A robot hull that is washed with a hose needs a seal under its lid, which is taken off for service. The hull's top is a flat land 28 mm wide around an outline of 1,060 x 470 mm. Twelve M8 screws stand 15 mm in from the edge, five along each long side at 257.5 mm pitch and one in the middle of each end, each inside a loose steel washer 16 mm across and 1.6 thick that sets the gap between land and lid; 120 seals a year.

The washers fix the gap at 1.6 mm, so only the free thickness is left to choose. Closed-cell EPDM foam of 2.3 mm is squeezed by 0.7 / 2.3 = 30 %. Tightening the screws harder can't crush it further.

It is one closed frame, cut by laser from sheet. Strips would waste less foam but would need joints at the corners, where water would find its way in.

The frame covers the full 28 mm of the land, with a window of 1,004 x 414. Its twelve holes are 16 mm, so they hold the loose washers in place while the lid is lowered. That leaves 7 mm of foam outside each washer and 5 mm inside. An adhesive face keeps the gasket on the hull when the lid comes off.

The model, in CadQuery:

```python
"""Lid gasket. Self-adhesive closed-cell EPDM foam on the rails; its holes keep the spacers in place."""

import cadquery as cq

SIDES = (1, -1)  # left, right
HULL_L, HULL_W = 1060, 470
SHEET = 3
INNER_L, INNER_W = HULL_L - 2 * SHEET, HULL_W - 2 * SHEET
RAIL_W = 25  # flat bar under the lid's edge
END_RAIL_L = INNER_W - 2 * RAIL_W
WASHERS = {6: (6.4, 12, 1.6), 8: (8.4, 16, 1.6), 10: (10.5, 20, 2)}  # ISO 7089
GASKET_T = 2.3
SPACER_D = WASHERS[8][1]  # a washer under the lid at each screw stops the foam at 30 % squeeze
LID_EDGE = 15  # screws from the lid's edge
LID_STATIONS = [(HULL_L - 2 * LID_EDGE) * k / 4 for k in range(-2, 3)]
LID_SCREWS = [(x, s * (HULL_W / 2 - LID_EDGE)) for s in SIDES for x in LID_STATIONS] + [(LID_STATIONS[0], 0), (LID_STATIONS[-1], 0)]

opening = (
    cq.Workplane("XY")
    .box(INNER_L - 2 * RAIL_W, END_RAIL_L, GASKET_T, centered=(True, True, False))
    .edges("|Z")
    .fillet(2)
)

gasket = (
    cq.Workplane("XY")
    .box(HULL_L, HULL_W, GASKET_T, centered=(True, True, False))
    .edges("|Z")
    .fillet(2)
    .cut(opening)
    .faces(">Z")
    .workplane(origin=(0, 0, GASKET_T))
    .pushPoints(LID_SCREWS)
    .hole(SPACER_D)
)

result = gasket
```
